Two square tubes of a camera frame meet at a right angle, and cables must run from one into the other. The corner piece is split along its middle plane; this is the rear half.

- Tubes: 35 mm square, 2 mm wall. They end on two sides of a 35 mm corner square, whose inner corner is the datum.
- Each tube has clearance holes for M4 screws on its centre line, 8 and 36 mm from its end, square to the corner's plane.
- The front half meets this one on the middle plane and brings an M3 x 25 screw through its 17.5 mm thickness, at 14.5 mm from both sides of the datum.
- Bending in the corner's plane: 20 N m.
- Sixty a year, for outdoor use.
- Up to two cable bundles, each about 7 mm thick, are drawn through the closed corner once the frame is together; the connectors at one end are fitted afterwards.

Splitting the corner turns a bent tunnel into an open channel that a cutter reaches from one side. I mill it from 6061-T6 plate, split face first, and anodise it with the threads masked.

Two legs, 45 mm long, make half of a 30.6 mm square plug each, which leaves 0.2 mm a side in the tube. The channel is 9.4 mm deep in this half and 24.5 mm across, and it widens at both mouths, outward and in depth. Left sharp, the ends of its walls and the 3 mm step where the deeper part begins would chafe cables that are drawn over them. These edges, and the one where the deeper part runs out at the plug's end, are rounded to 0.5 mm before anodising; the short edges left beside the deeper part are broken by hand. The cables rub on the front half too, so I ask its designer for the same 0.5 mm there.

The roof over the channel is 5.9 mm thick and takes the M4 threads. With screws 28 mm apart, 20 N m asks 714 N at each position, shared with the front half.

The channel cuts its bend at 45 degrees, as the outside does. That leaves a 7.4 mm diagonal wall, where the M3 thread sits, 8.5 mm deep, without crossing the cables' path. It also narrows the way from 24.5 to 13.6 mm across the bend. With both halves' depth, 18.8 mm, two 7 mm bundles still pass there side by side.

The model, in FreeCAD:

```python
"""Corner back."""

import FreeCAD as App
import Part
from FreeCAD import Vector

PITCH = {3: 0.5, 4: 0.7, 5: 0.8, 6: 1.0, 12: 1.75, 16: 2.0}
TUBE = 35
HALF = TUBE / 2
PLUG = 30.6
PLUG_LENGTH = 45
PLUG_SCREWS = (8, 36)
PLUG_STEP = (TUBE - PLUG) / 2
WAY_WIDTH, WAY_INNER, WAY_OUTER, WAY_CHAMFER, WAY_FLARE = 18.8, 5, 29.5, 24.5, 1.3  # cable way through the corner
WAY_ROUND = 0.5  # on the edges that cables are drawn over
CORNER_SCREW = 14.5


def prism(points, height, z=0):
    """An upright prism on a polygon at height z."""
    corners = [Vector(x, y, z) for x, y in points]
    return Part.Face(Part.makePolygon(corners + corners[:1])).extrude(Vector(0, 0, height))


def nearest(shape, *points):
    return [min(shape.Edges, key=lambda e: e.distToShape(Part.Vertex(*p))[0]) for p in points]


def holes(shape, points, d, depth):
    """Holes that go up from z = 0."""
    return shape.cut([Part.makeCylinder(d / 2, depth, Vector(x, y, 0)) for x, y in points])


def tapped(shape, points, m, depth):
    """Blind threads, with the tap drill two pitches deeper."""
    shape = holes(shape, points, m, depth)
    return holes(shape, points, m - PITCH[m], depth + 2 * PITCH[m])


def corner_half():
    """Half of a frame corner, split at z = 0; its plugs point along -x and -y, and cables run through it."""
    near, far, end = PLUG_STEP, TUBE - PLUG_STEP, -PLUG_LENGTH
    part = prism([(far, near), (near, far), (end, far), (end, near), (near, near), (near, end), (far, end)], HALF)
    part = part.makeFillet(2.75, nearest(part, (near, near, 1)))
    part = part.makeChamfer(1, nearest(part, (end, far, 1), (end, near, 1), (near, end, 1), (far, end, 1)))

    step = [(0, 0), (0, TUBE), (end, TUBE), (end, end), (TUBE, end), (TUBE, 0)]
    part = part.cut(prism(step, PLUG_STEP, HALF - PLUG_STEP))

    knee = WAY_CHAMFER - WAY_OUTER
    leg = [(knee, WAY_OUTER), (end + 14, WAY_OUTER), (end, WAY_OUTER + WAY_FLARE), (end, WAY_INNER)]
    way = prism([*leg, (WAY_INNER, WAY_INNER), *[(y, x) for x, y in leg[::-1]]], WAY_WIDTH / 2)
    way = way.makeFillet(8, nearest(way, (WAY_OUTER, knee, 1), (knee, WAY_OUTER, 1), (WAY_INNER, WAY_INNER, 1)))
    part = part.cut(way)

    # eases the cables into each mouth
    mouth = Part.makeBox(10, 23, WAY_WIDTH / 2 + 3, Vector(end - 5, HALF - 23 / 2, 0))
    mouth = mouth.makeFillet(3, [e for e in mouth.Edges if e.BoundBox.ZLength > 1])
    part = part.cut(mouth).cut(mouth.mirror(Vector(0, 0, 0), Vector(1, -1, 0)))

    # A point on each edge to round at a mouth: both walls' ends, the deeper part's end, and the step where it begins
    rims = [(end, WAY_INNER, 1), (end, WAY_OUTER + WAY_FLARE, 1), (end, HALF, WAY_WIDTH / 2 + 3), (end + 5, HALF, WAY_WIDTH / 2)]
    part = part.makeFillet(WAY_ROUND, nearest(part, *[p for x, y, z in rims for p in ((x, y, z), (y, x, z))]))
    return holes(part, [p for s in PLUG_SCREWS for p in ((-s, HALF), (HALF, -s))], 4, HALF)


result = tapped(corner_half(), [(CORNER_SCREW, CORNER_SCREW)], 3, 8.5)
Part.show(result)
```
